- Carries an M6 adjusting screw that bears on a roller's axle. A second one faces it from the other side of the axle.
- Datum: the outer face of a 10 mm steel cheek, to which this part is welded. The screw's axis is parallel to that face, 6 mm out.
- The lug's outer side is level with the cheek's edge, 40 mm from the axle's centre, and seats a lock nut 10 mm across flats.
- The axle is 20 mm thick and moves 5 mm each way.
- Force along the screw: about 830 N from tightening and 250 N from the roller, away from the axle.
- Quantity: 400 a year. Washed, then re-oiled.

The screw pushes 6 mm away from the weld, so the lug bends at its root with 1,080 × 6 = 6,480 N mm. The root is 24 × 6 mm, which gives 6,480 / 144 = 45 MPa, low for S355.

Six millimetres also give the M6 thread one diameter of length. The lug reaches 12 mm out, with 3 mm of metal beyond the thread, and its outer corners are cut off by 5 mm. The body is 20 mm wide and flares to 24 mm at the root, where the weld beads lie. Its inner side is 34 mm from the axle's centre, far from the moving axle.

The flat shape is laser cut. After welding, the bead on the outer side is dressed flush, because the lock nut turns within 1 mm of the cheek's face and would tilt on it. The thread is drilled and tapped only after welding, in line with the opposite lug, because the weld's heat would pull two finished threads out of line.

The model, in CadQuery:

```python
"""Lug.

The origin is on the screw's axis, in the outer side that seats the lock nut. The cheek's face is at y = 6, and the axle lies toward -Z.
"""

import cadquery as cq

M6 = (6, 1, 5)
LUG_W, LUG_L, LUG_T, LUG_CORNER, LUG_HOLE = 20, 12, 6, 5, 6
LUG_FLARE, LUG_LAND = 2, 0.5  # the root flares into the cheek where the weld beads lie

half_w = LUG_W / 2
end_y = LUG_HOLE - LUG_L
outline = [
    (-half_w - LUG_FLARE, LUG_HOLE),
    (-half_w - LUG_FLARE, LUG_HOLE - LUG_LAND),
    (-half_w, LUG_HOLE - LUG_LAND - LUG_FLARE),
    (-half_w, end_y + LUG_CORNER),
    (-half_w + LUG_CORNER, end_y),
    (half_w - LUG_CORNER, end_y),
    (half_w, end_y + LUG_CORNER),
    (half_w, LUG_HOLE - LUG_LAND - LUG_FLARE),
    (half_w + LUG_FLARE, LUG_HOLE - LUG_LAND),
    (half_w + LUG_FLARE, LUG_HOLE),
]

lug = (
    cq.Workplane("XY")
    .polyline(outline)
    .close()
    .extrude(-LUG_T)
    .faces(">Z")
    .workplane(origin=(0, 0, 0))
    .hole(M6[0])
    .faces(">Z")
    .edges("%CIRCLE")
    .chamfer(M6[1] / 4)
)

result = lug
```
